Half of a housing for a toy's small gear train, 50,000 a year. Measure from the output shaft's axis (x rearward, z up) and outward from the plane where the halves meet, in mm.

1. The output shaft, 5.6 across, passes out. A horn jam loads its bearing here with 140 N.
2. Two gears run on steel pins 1.5 by 16, fixed in this half with their ends 12.0 out. They lie 13.02 and 25.04 from the shaft on a line falling 8° rearward; their outer faces are 6.5 and 9.3 out.
3. The motor's axis is 37.06 along that line. Its can is 20.1 across, 15.1 over top and bottom flats; its face is 2.2 out, its shaft's end 11.6.
4. Outside, a flat rod runs 12.4 out. Its 4.8 wide slot needs a 2.8 pin at x −13.1, z −0.9.
5. The other half has 3.9 spigots, 1 long, bored for 2.2 tapping screws, at x −11, z −12.2 and x 35, z 8.4.
6. Below z −11 a pocket allows x −15.4 to 48.9 and 11.3 out. The housing stands in it on ribs at z −16.5; ribs over the housing come down to z 12.7.

Gear centres decide whether this train runs, so one half sets them all: both pins are pressed here, and the motor is centred here too. An ABS moulding repeats those positions from piece to piece.

The wall is 1.4 mm. Bosses inside and outside it lengthen the blind pin bores, which are 0.02 mm tight, to 2.5 and 5.3 mm. Three stepped ribs stop the motor's face and centre its can with 0.04 mm of room; the fourth side stays open for the gear. The motor's shaft reaches past the wall, so a 3 mm hole lets it through.

A 16 mm pad stands 1 mm out around the output shaft, 0.2 mm short of the rod. It takes end thrust and lengthens the bearing to 2.4 mm: 140 / (5.85 × 2.4) = 10 MPa in a jam. The rod's 2.8 mm pin is moulded on.

One spigot recess is round and the other a slot, so that small errors in pitch don't bind. The screw heads sink into wells.

CAD program (OpenSCAD, mm):

```openscad
/*
Left gear case.

The solid's origin is on the shaft's axis in the plane where the halves meet: x rearward, y up, z outward.
The constants are the whole toy's: heights count from its deck, 22 below the shaft, and Y from its middle, with this half toward minus and the split at -1.9.
*/

$fn = 96;
eps = 0.01;

DRAFT = 1;
RIB_DRAFT = 0.6;
GRIP = 0.02;
LEAD_IN = 0.4;
AXIS_Z = 22;
STUB = 14.3;
ARM_L = 35.5;
GUIDE_AT = 13.1;
GUIDE_D = 2.8;
GUIDE_Y = 18;
TRUNNION = [-40.5, 9];
LEVER = 11.7;
MODULE = 0.5;
PINION_Z = 10;
WHEEL_Z = 38;
OUTPUT_Z = 42;
MESH_PLAY = 0.02;
TRAIN_SLOPE = -8;
END_PLAY = 0.2;
GEAR_A_Y = -11.2;
GEAR_B_Y = -8.4;
AXLE_D = 1.5;
AXLE_Y = -13.9;
AXLE_BOSS_D = 3.5;
SHAFT_D = 5.6;
CASE_X = [-15.3, 48.8];
CASE_Z = [5.5, 34.6];
CASE_WALL = 1.4;
CASE_SPLIT = -1.9;
CASE_Y = -13.1;
CASE_CORNERS = [5, 8, 14, 9];
SCREWS = [[-11, 9.8], [35, 30.4]];
SCREW_SEAT = 3;
SPIGOT_D = 3.9;
SPIGOT_L = 1;
THRUST_D = 16;
// can motor, size 130
MOTOR_D = 20.1;
MOTOR_FLATS = 15.1;
MOTOR_Y = -4.1;
MOTOR_SHAFT_D = 2;
MOTOR_RIBS = [[-90, MOTOR_FLATS / 2, 10.7], [0, MOTOR_D / 2, 11.4], [90, MOTOR_FLATS / 2, 11.1]];  // direction, radius of the can, outer end

function polar(start, length, angle) = start + length * [cos(angle), sin(angle)];

function bearing(start, end) = atan2(end.y - start.y, end.x - start.x);

// The direction of an arm on its pivot, whose end a link ties to the other point.
function elbow(pivot, arm, other, link, way) =
    let (span = norm(other - pivot))
    bearing(pivot, other) + way * acos((arm * arm + span * span - link * link) / (2 * arm * span));

OUTPUT = [0, AXIS_Z];
GUIDE = polar(OUTPUT, GUIDE_AT, bearing(OUTPUT, polar(TRUNNION, LEVER, elbow(TRUNNION, LEVER, OUTPUT, ARM_L, 1))));
GEAR_B = polar(OUTPUT, MODULE * (OUTPUT_Z + PINION_Z) / 2 + MESH_PLAY, TRAIN_SLOPE);
GEAR_A = polar(GEAR_B, MODULE * (WHEEL_Z + PINION_Z) / 2 + MESH_PLAY, TRAIN_SLOPE);
MOTOR = polar(GEAR_A, MODULE * (WHEEL_Z + PINION_Z) / 2 + MESH_PLAY, TRAIN_SLOPE);

// The half is built up from the split, outward; this turns the body's x and z into its own x and y.
function own(point) = [point.x, point.y - AXIS_Z];

function depth(y) = CASE_SPLIT - y;

outer = depth(CASE_Y);
floor_z = outer - CASE_WALL;
screws = [for (c = SCREWS) own(c)];
gears = [[own(GEAR_A), GEAR_A_Y], [own(GEAR_B), GEAR_B_Y]];

// A disc from z0 to z1, up or down; its side leans in by the draft on the way.
// It starts eps early, to overlap the face at z0.
module disc(d, z0, z1, draft = DRAFT, at = [0, 0]) {
    h = abs(z1 - z0);
    root = d + 2 * eps * tan(draft);
    tip = d - 2 * h * tan(draft);
    up = z1 > z0;
    translate([at.x, at.y, up ? z0 - eps : z1])
        cylinder(h = h + eps, d1 = up ? root : tip, d2 = up ? tip : root);
}

// A rib along x that hangs from z0 down to z1, narrowing by its draft.
module rib(x0, x1, width, z0, z1) {
    lean = (z0 - z1) * tan(RIB_DRAFT);
    grow = eps * tan(RIB_DRAFT);
    tip = [x1 - x0 - 2 * lean, width - 2 * lean];
    root = [x1 - x0 + 2 * grow, width + 2 * grow];
    translate([(x0 + x1) / 2, 0, z1])
        linear_extrude(height = z0 - z1 + eps, scale = [root.x / tip.x, root.y / tip.y])
            square(tip, center = true);
}

module slot(length, width, height) {
    linear_extrude(height = height)
        hull()
            for (side = [-1, 1])
                translate([side * (length - width) / 2, 0])
                    circle(d = width);
}

module case_form(inset, z0 = 0) {
    top = outer - inset;
    hull()
        for (i = [0 : 3]) {
            r = CASE_CORNERS[i];
            x = (i == 0 || i == 3) ? CASE_X[0] + r : CASE_X[1] - r;
            z = i < 2 ? CASE_Z[0] + r : CASE_Z[1] - r;
            translate([x, z - AXIS_Z, z0])
                cylinder(h = top - z0, r1 = r - inset - z0 * tan(DRAFT), r2 = r - inset - top * tan(DRAFT));
        }
}

difference() {
    union() {
        difference() {
            case_form(0);
            case_form(CASE_WALL, -eps);
        }
        disc(THRUST_D, outer, depth(-STUB + END_PLAY), 0);
        disc(GUIDE_D, outer, depth(-GUIDE_Y), at = own(GUIDE));
        for (g = gears) {
            disc(AXLE_BOSS_D + 0.1, floor_z, depth(g[1] - END_PLAY), at = g[0]);
            disc(AXLE_BOSS_D + 0.1, outer, depth(AXLE_Y - 0.9), at = g[0]);
        }
        // stepped ribs: they stop the motor's face and centre its can, so that the pinion stays in mesh
        for (r = MOTOR_RIBS)
            translate(own(MOTOR))
                rotate(r[0]) {
                    rib(5, r[2], 1.6, floor_z, depth(MOTOR_Y - 0.1));
                    rib(r[1] + 0.04, r[2] - 0.1, 1.3, depth(MOTOR_Y - 0.1), 0);
                }
        for (s = screws)
            disc(7.6, floor_z, 0, RIB_DRAFT, s);
    }

    disc(SHAFT_D + 0.25, floor_z, outer + 2, 0);
    for (g = gears) {
        disc(AXLE_D - GRIP, 0, depth(AXLE_Y), 0, g[0]);
        disc(AXLE_D + LEAD_IN, depth(g[1] - END_PLAY), depth(g[1] - END_PLAY) + 0.3, 40, g[0]);
    }
    disc(MOTOR_SHAFT_D + 1, floor_z, outer + eps, 0, own(MOTOR));
    for (s = screws) {
        disc(5, outer, SCREW_SEAT, RIB_DRAFT, s);
        disc(2.4, 0, SCREW_SEAT + eps, 0, s);
    }
    disc(SPIGOT_D + 0.1, 0, SPIGOT_L + 0.1, 0, screws[0]);
    translate([screws[1].x, screws[1].y, -eps])
        rotate(bearing(screws[0], screws[1]))
            slot(SPIGOT_D + 0.6, SPIGOT_D + 0.1, SPIGOT_L + 0.1 + eps);
}
```
